This plate closes the tower of a sampler's needle unit and steadies the top of its lead screw. From the screw's axis at the tower's top face: the tower is 44.5 x 54 mm, from x = -21 to x = 23.5, with M3 threads at x = ±17.5, y = ±23.8; a 684 bearing, 9 mm outside and 4 mm wide, stands from 0.5 mm below that face to 3.5 mm above and must stay free axially; a sensor hangs from an M3 screw at x = 0.5, y = -15.5; and a hood is held by M3 screws at x = ±12, with its lid 9.5 mm above the tower. Thrust is taken at the motor, so the turning screw brings only side load here. A rubber stop 8 mm across, stuck under the plate at x = 0, y = 10, takes the needle slider's push of up to 110 N if it overruns upward; the yearly number is 250.

The screw is already held by its motor below, so this bearing must follow the screw and not force it. I give the four tower screws 3.4 mm holes. The bearing centres the plate first, and then the screws are tightened.

The bearing's seat is 9.01 mm across and 4 mm deep from below. With the bearing's top at 3.5 mm, 0.5 mm stays free, and the screw can grow without being squeezed. A 7 mm hole opens the seat upward.

Height decides the thickness. A 6 mm plate plus 3 mm screw heads leaves 0.5 mm under the hood's lid, and gives full threads for the hood and sensor. It also holds the stop's 110 N. The two rear screws take most of it, 110 x 33.8 / 47.6 = 78 N, or 39 N each, which is little for an M3 thread. At the stop the plate bends with 78 x 13.8 = 1,080 N mm; on a section of 42 x 6 mm that is about 4 MPa, and 6061-T6 yields at about 240 MPa.

Outside it is 42 x 54 mm: flush with the tower on the left, front and rear, and 2.5 mm short of it on the right. It is milled from 6061, bearing side first, then anodised with the bearing's seat masked, as a coat of 0.01 mm would close the seat by about 0.01 mm, which is all its play.

The model, in FreeCAD:

```python
"""Top plate."""

import FreeCAD as App
import Part
from FreeCAD import Vector

BOTH = (-1, 1)
CLEAR = {3: 3.4, 4: 4.5, 5: 5.5}
LEAD_IN = 0.4
BEARING_PLAY = 0.01
SMALL_BEARING = (4, 5.6, 9, 4)  # 684
SENSOR_HOLE = 14
TOWER_W = 42
TOWER_D = 54
TOWER_R = 1.5
TOWER_SCREW_X = 17.5
TOWER_SCREW_Y = 23.8
TOP_T, HOOD_SCREW_X = 6, 12
TARGET_AT = (19, -15.5)
TARGET_D = 7
Z_SENSOR_GAP = 1
Z_SENSOR_AT = (TARGET_AT[0] - TARGET_D / 2 - Z_SENSOR_GAP - SENSOR_HOLE, TARGET_AT[1])
TOWER_SCREWS = [(i * TOWER_SCREW_X, j * TOWER_SCREW_Y) for i in BOTH for j in BOTH]


def hole(d, depth, x=0, y=0):
    """A round cutter up from the underside at x, y."""
    return Part.makeCylinder(d / 2, depth, Vector(x, y, 0))


def bearing_seat(size, passage, depth):
    """A cutter for a bearing let in from the underside, with a lead-in and a passage behind it."""
    r = (size[2] + BEARING_PLAY) / 2
    lead = Part.makeCone(r + LEAD_IN, r, LEAD_IN)
    seat = Part.makeCylinder(r, size[3] - LEAD_IN, Vector(0, 0, LEAD_IN))
    return lead.multiFuse([seat, hole(passage, depth)]).removeSplitter()


plate = Part.makeBox(TOWER_W, TOWER_D, TOP_T, Vector(-TOWER_W / 2, -TOWER_D / 2, 0))
corners = [e for e in plate.Edges if e.BoundBox.ZLength > TOP_T / 2]
plate = plate.makeFillet(TOWER_R, corners)

plate = plate.cut(bearing_seat(SMALL_BEARING, 7, TOP_T))
# the bearing centres the plate before it is tightened
holes = [hole(CLEAR[3], TOP_T, x, y) for x, y in TOWER_SCREWS]
holes += [hole(3, TOP_T, x, y) for x, y in [(s * HOOD_SCREW_X, 0) for s in BOTH] + [Z_SENSOR_AT]]
plate = plate.cut(holes)

result = plate.removeSplitter()
Part.show(result)
```
